The inner magnetic pole of a power-off brake also carries the whole brake body on the housing's end wall. From the plane of the friction faces, the end wall stands at 23.6 mm, in a 50 mm bore, and is pierced for four M3 screws on a 40 mm circle whose tips reach in to 20.2 mm. A ring magnet 48 x 36.1 x 1.5 must be backed at 19.6 mm, and a coil former with a 32.25 mm bore and a 32 mm spacer ring slide on from the front. The outer pole is about 350 mm² in section at its friction face, and its web, 32.65 mm in bore, needs a 0.35 mm gap to this part. A motor shaft with a nut 15 mm over its corners turns inside, down to 13.6 mm; the armature pulls with 590 N and rubs with up to 2.7 N m, in 3,000 brakes a year.

Sleeve and flange are one piece, because a joint between them would be an air gap in the flux's path. I turn it from thick S235 tube, which carries flux well and costs little.

The sleeve is 31.95 mm outside, which sets the 0.35 mm gap to the web. Its 20 mm bore clears the nut and leaves about 490 mm² of steel. Over the first 2 mm the bore opens to 24 mm. That narrows the sleeve's end to about 350 mm², equal to the outer pole's section, and the denser flux pulls harder.

The face is carburised 0.35 mm deep and hardened to 55 HRC, as S235 alone has too little carbon for that. It is left bare, then ground in one pass with the outer pole's once the body is potted.

The 49.94 mm flange centres the body in the housing. It is 4 mm thick, so the screws get 3.4 mm of thread and stop 0.6 mm short of the magnet.

The part in FreeCAD (millimetres):

```python
"""Inner pole."""

from math import cos, radians, sin
import FreeCAD as App
import Part
from FreeCAD import Vector

FLANGE_T = 9.5
BARREL_L = 38.5
ADAPTER_T = 5.5
FRONT_CAP_L = 12
REAR_CAP_L = 11
SHEET, STATOR_SHEETS = 0.5, 108
STACK_L = SHEET * STATOR_SHEETS
COVER_L = 40
X_BARREL = FLANGE_T
X_ADAPTER = X_BARREL + BARREL_L
X_MOTOR = X_ADAPTER + ADAPTER_T
X_STACK = X_MOTOR + FRONT_CAP_L
X_REAR_CAP = X_STACK + STACK_L
X_COVER = X_REAR_CAP + REAR_CAP_L
X_END = X_COVER + COVER_L
LEAD_IN = 0.4
SLIP = 0.03  # off the shaft or spigot
COVER_BORE = 50
COVER_END_T = 6
BRAKE_CIRCLE = 40
X_BRAKE_BACK = X_END - COVER_END_T
BRAKE_BORE = 24
INNER_POLE_D = 32
INNER_POLE_BORE = 20
POLE_FACE_L = 2
BRAKE_FLANGE_T, MAGNET_T, WEB_T, COIL_ROOM_L = 4, 1.5, 3.5, 14.5
GLUE_GAP, MAGNET_PLAY = 0.05, 0.1  # the outer pole stands on the pole ring, clear of the magnet's tolerance
X_MAGNET = X_BRAKE_BACK - BRAKE_FLANGE_T - MAGNET_PLAY - MAGNET_T
X_WEB = X_MAGNET - WEB_T
X_POLE = X_WEB - COIL_ROOM_L


def outline(outside, inside):
    """The outside and the inside of a turned piece as (radius, z) points, with their chamfers cut."""
    ring = [Vector(p[0] / 2, p[1], 0) for p in outside + inside[::-1]]
    corners = []
    for k, p in enumerate(outside + inside[::-1]):
        near = (ring[k - 1], ring[(k + 1) % len(ring)]) if len(p) > 2 else ()
        cut = [ring[k] + (q - ring[k]).normalize() * p[2] for q in near] or [ring[k]]
        corners.append([(v.x, v.y) for v in cut])
    return sum(corners[:len(outside)], []), sum(corners[len(outside):], [])[::-1]


def half_section(turned):
    outside, inside = turned
    points = [Vector(r, 0, z) for r, z in outside + inside[::-1]]
    return Part.Face(Part.makePolygon(points + points[:1]))


INNER_POLE_L = X_BRAKE_BACK - X_POLE
INNER_POLE_TURNED = outline(
    [(INNER_POLE_D - GLUE_GAP, 0, 0.3), (INNER_POLE_D - GLUE_GAP, INNER_POLE_L - BRAKE_FLANGE_T),
     (COVER_BORE - 2 * SLIP, INNER_POLE_L - BRAKE_FLANGE_T, LEAD_IN), (COVER_BORE - 2 * SLIP, INNER_POLE_L, 0.6)],
    [(BRAKE_BORE, 0, 0.3), (BRAKE_BORE, POLE_FACE_L), (INNER_POLE_BORE, POLE_FACE_L, 0.3), (INNER_POLE_BORE, INNER_POLE_L, 0.3)])


def polar(radius, angle):
    return radius * cos(radians(angle)), radius * sin(radians(angle))


def on_circle(d, count=4, start=45):
    return [polar(d / 2, start + 360 * k / count) for k in range(count)]


BRAKE_HOLES = on_circle(BRAKE_CIRCLE)

pole = half_section(INNER_POLE_TURNED).revolve(Vector(0, 0, 0), Vector(0, 0, 1), 360)
for x, y in BRAKE_HOLES:
    pole = pole.cut(Part.makeCylinder(3 / 2, INNER_POLE_L + 1, Vector(x, y, 0)))

result = pole
Part.show(result)
```
